On the 25 mm main shaft of a circuit breaker, this part turns the shaft's swing into the push that closes one pole. It drives a link whose eye is 10 mm thick and has a radius of 11 mm, on a 10 mm pin parallel to the shaft and 28 mm from its axis. The link pushes back with up to 2.2 kN. The shaft swings 50° in about 50 ms, for 10,000 operations indoors. Each breaker has three poles, which makes 4,500 a year.

The pin sits so close to the shaft that hub and eye merge, and the link should be held on both sides so that it does not tilt. That calls for a short fork. With 4,500 a year a forging die pays, and it saves milling the outside from solid C45.

The body is 22.5 mm wide, with 5° of draft to both sides of its middle. A 10.5 mm slot gives the link 0.25 mm of play on each side and leaves two ears of 6 mm; the pin presses on them with 2,200 / (10 × 12) = 18 MPa. The slot ends 16.5 mm from the shaft's axis, 0.5 mm clear of the link's eye, with 4 mm of steel left to the bore.

An 8 mm cross pin through the hub, square to the arm, carries the torque. Even at the full 28 mm lever that is 62 N m, or 2.5 kN on each side of the shaft.

The part in CadQuery (millimetres):

```python
"""Pole crank."""

from math import acos, cos, degrees, radians, sin
import cadquery as cq


def polar(centre, radius, angle):
    return centre[0] + radius * cos(radians(angle)), centre[1] + radius * sin(radians(angle))


THROUGH = 800
SHAFT_D = 25
PIN_D = 10
EYE_R = 11
HUB_R = 20
CHEEK_T = 6
FORK_GAP = 10.5
FORK_W = FORK_GAP + 2 * CHEEK_T
FORGE_DRAFT = 5
FORK_ROOT = 16.5
CROSS_PIN = 8
POLE_CRANK = (28, 331)  # radius, angle


def arm_face(hub_r, length, eye_r):
    """A hub at the origin and an eye along x, joined by their tangents."""
    lean = degrees(acos((hub_r - eye_r) / length))
    hub, eye = (0, 0), (length, 0)
    return (
        cq.Workplane("XY")
        .moveTo(*polar(hub, hub_r, lean))
        .threePointArc((-hub_r, 0), polar(hub, hub_r, -lean))
        .lineTo(*polar(eye, eye_r, -lean))
        .threePointArc((length + eye_r, 0), polar(eye, eye_r, lean))
        .close()
    )


radius = POLE_CRANK[0]

forging = arm_face(HUB_R, radius, EYE_R).extrude(FORK_W / 2, both=True, taper=FORGE_DRAFT)
fork_gap = cq.Workplane("XY", origin=(FORK_ROOT, 0, 0)).box(
    2 * radius - FORK_ROOT, 2 * HUB_R, FORK_GAP, centered=(False, True, True)
)
shaft_bore = cq.Workplane("XY").circle(SHAFT_D / 2).extrude(THROUGH, both=True)
eye_hole = cq.Workplane("XY").center(radius, 0).circle(PIN_D / 2).extrude(THROUGH, both=True)
cross_hole = cq.Workplane("XZ").circle(CROSS_PIN / 2).extrude(THROUGH / 2, both=True)

result = forging.cut(fork_gap).cut(shaft_bore).cut(eye_hole).cut(cross_hole)
```
